Between the pod of a small rotorcraft and its tilting rotor head stands a bare post with cables ahead of it. Design the left half of its streamlined cover.
- Axes: x to port, y aft, z up. The right half meets it at x 0.
- Post: 50 mm square, axis from y 130, z 200 to y 60, z 428. A flange 128 wide and 80 long is already fixed on top.
- Cable grips on the post are 68 wide and reach 62 ahead of its axis.
- Pod skin below, y: half width/top: -117: 239/223; 123: 192/233; 383: 133/218; superellipse sections, exponent 2.6.
- Round the post the skin has an opening 134 wide, from y 27 to y 187. The cover's foot must land outside it.
- Top edge: a straight plane from y -60, z 437 to y 146, z 408. The head's housing swings round it, so stay within x 55 and behind y -62 there.
- Only air loads at 25 m/s; rain.
- 50 a year.

The flange is wider than the cover may be at the top, so a one-piece sleeve could not pass over it. The cover therefore closes from both sides, and each half stops 0.05 mm short of the centre plane for adhesive.

The shape curves in two directions, carries little load and is needed fifty times a year, so it is printed in PA12 powder with a 0.9 mm wall. The sections are drops about 100 mm wide over most of the height, which clears the 68 mm grips. They lean forward with the post, so the cables ahead of it stay covered up to the head.

Towards the pod the section spreads to meet the deck in a smooth foot. That foot is trimmed to the pod's own surface with 0.1 mm left for the bond. The trailing edge is about three walls thick.

The part in CadQuery (millimetres):

```python
"""Port pylon fairing."""

import math
import cadquery as cq

POD_PITCH, POD_HEIGHT = 8, 560
POD_ROWS = [  # station, half width, top, bottom
    (-757, 0, -82, -82), (-717, 113, -33, -98), (-647, 181, 20, -126), (-517, 239, 103, -171), (-337, 258, 179, -206), (-117, 239, 223, -207),
    (123, 192, 233, -172), (383, 133, 218, -106), (643, 82, 187, -29), (883, 43, 149, 42), (1093, 13, 117, 94)]
NOSE, TAIL = POD_ROWS[0][0], POD_ROWS[-1][0]
FULLNESS, WAIST = 2.6, 0.42  # the section's exponent, and the height of its widest line
VEE = 0.026  # the slope of the pod's skin at keel and crest
FAIRING_WALL = 0.9
BOND = 0.1
PYLON_ROWS = [(208, 104, -42, 312), (226, 88, -20, 284), (238, 70, -3, 254), (256, 56, 4, 230), (290, 50, -3, 207), (360, 49, -28, 178), (446, 48, -60, 146)]  # height, half width, nose, tail
PYLON_TOP = 984
HEAD_TAPER = 0.3
POD = cq.Location((0, 0, POD_HEIGHT), (1, 0, 0), POD_PITCH)
UPRIGHT = POD.inverse


def sin(a):
    return math.sin(math.radians(a))


def cos(a):
    return math.cos(math.radians(a))


def spline(xs, ys):
    """The natural cubic spline through the values, as a function."""
    steps, bends = [b - a for a, b in zip(xs, xs[1:])], [0.0] * len(xs)
    for _ in range(40):
        for i in range(1, len(steps)):
            kink = (ys[i + 1] - ys[i]) / steps[i] - (ys[i] - ys[i - 1]) / steps[i - 1]
            bends[i] = (6 * kink - steps[i - 1] * bends[i - 1] - steps[i] * bends[i + 1]) / (2 * (steps[i - 1] + steps[i]))

    def value(x):
        i = min(max(sum(v <= x for v in xs) - 1, 0), len(steps) - 1)
        a, b = (xs[i + 1] - x) / steps[i], (x - xs[i]) / steps[i]
        return a * ys[i] + b * ys[i + 1] + ((a ** 3 - a) * bends[i] + (b ** 3 - b) * bends[i + 1]) * steps[i] ** 2 / 6
    return value


def faired(rows, count):
    """Rows at even steps on smooth curves through the given ones."""
    run = [0]
    for a, b in zip(rows, rows[1:]):
        run.append(run[-1] + math.dist(a, b) ** 0.5)
    curves = [spline(run, column) for column in zip(*rows)]
    return [[f(run[-1] * k / count) for f in curves] for k in range(count + 1)]


def drop_point(height, half, nose, tail, taper, t):
    fullest = (math.sqrt(1 + 8 * taper ** 2) - 1) / (4 * taper)
    x = half * sin(t) * (1 + taper * cos(t)) / (math.sqrt(1 - fullest ** 2) * (1 + taper * fullest))
    return cq.Vector(x, nose + (tail - nose) * (1 - cos(t)) / 2, height)


def drop(height, half, nose, tail, taper, seam):
    """A streamlined section, with its chord along y."""
    points = [drop_point(height, half, nose, tail, taper, seam + 15 * k) for k in range(24)]
    return cq.Wire.assembleEdges([cq.Edge.makeSpline(points, periodic=True, parameters=list(range(25)))])


def drop_body(rows, wall=0, taper=HEAD_TAPER, seam=-90):
    """A loft of streamlined sections (height, half width, nose, tail); with a wall, the room inside it, open at both ends."""
    rows, sections = faired(rows, 12), []
    for k, row in enumerate(rows):
        a, b = rows[max(k - 1, 0)], rows[min(k + 1, len(rows) - 1)]
        inset = [wall * math.hypot(1, (b[i] - a[i]) / (b[0] - a[0])) for i in (1, 2, 3)]
        past = bool(wall) * 0.2 * ((k == len(rows) - 1) - (k == 0))
        sections.append(drop(row[0] + past, row[1] - inset[0], row[2] + inset[1], row[3] - inset[2] - 2 * wall, taper, seam))
    return cq.Workplane(obj=cq.Solid.makeLoft(sections))


POD_LINES = [spline([math.sqrt(r[0] - NOSE) for r in POD_ROWS], [r[k] for r in POD_ROWS]) for k in (1, 2, 3)]


def skin_point(u, angle):
    half, top, bottom = (f(u) for f in POD_LINES)
    c, s = cos(angle), sin(angle)
    r = (abs(c) ** FULLNESS + abs(s) ** FULLNESS) ** (-1 / FULLNESS)
    vee = math.copysign(VEE * half * abs(r * c) * (1 - abs(r * c)) ** 2, -s)
    return cq.Vector(half * r * c, NOSE + u * u, bottom + (top - bottom) * (WAIST + (1 - WAIST if s > 0 else WAIST) * r * s) + vee)


def skin_points(y, inset):
    """The port half of the section at y, this far under the skin, from keel to crest."""
    points = []
    for k in range(17):
        angle, u = -90 + 11.25 * k, math.sqrt(max(y - NOSE, 0.1))
        for _ in range(8):
            p = skin_point(u, angle)
            normal = (skin_point(u + 0.01, angle) - p).cross(skin_point(u, angle + 0.05) - skin_point(u, angle - 0.05)).normalized()
            u = math.sqrt(max(y + inset * normal.y - NOSE, 0.01))
        q = p - normal * inset
        points.append(cq.Vector(q.x * (0 < k < 16), y, q.z))
    return points


def skin_curve(points):
    ends = [cq.Vector(1, 0, VEE) * points[1].x, cq.Vector(-1, 0, VEE) * points[-2].x]
    port = cq.Edge.makeSpline(points, tangents=ends, parameters=list(range(len(points))), scale=False)
    return cq.Wire.assembleEdges([port, port.mirror("YZ")])


def hull_stations(inset):
    reach = math.sqrt(TAIL - NOSE - inset)
    return [NOSE + inset + (0.55 + (reach - 0.55) * k / 26) ** 2 for k in range(27)]


def hull(inset):
    return cq.Workplane(obj=cq.Solid.makeLoft([skin_curve(skin_points(y, inset)) for y in hull_stations(inset)]))


port_half = (
    cq.Workplane(cq.Plane(UPRIGHT))
    .workplane(offset=600)
    .center(100 + BOND / 2, 100)
    .rect(200, 600)
    .extrude(PYLON_TOP - 600)
)

result = (
    drop_body(PYLON_ROWS)
    .cut(drop_body(PYLON_ROWS, FAIRING_WALL))
    .intersect(port_half)
    .cut(hull(-BOND))
)
```
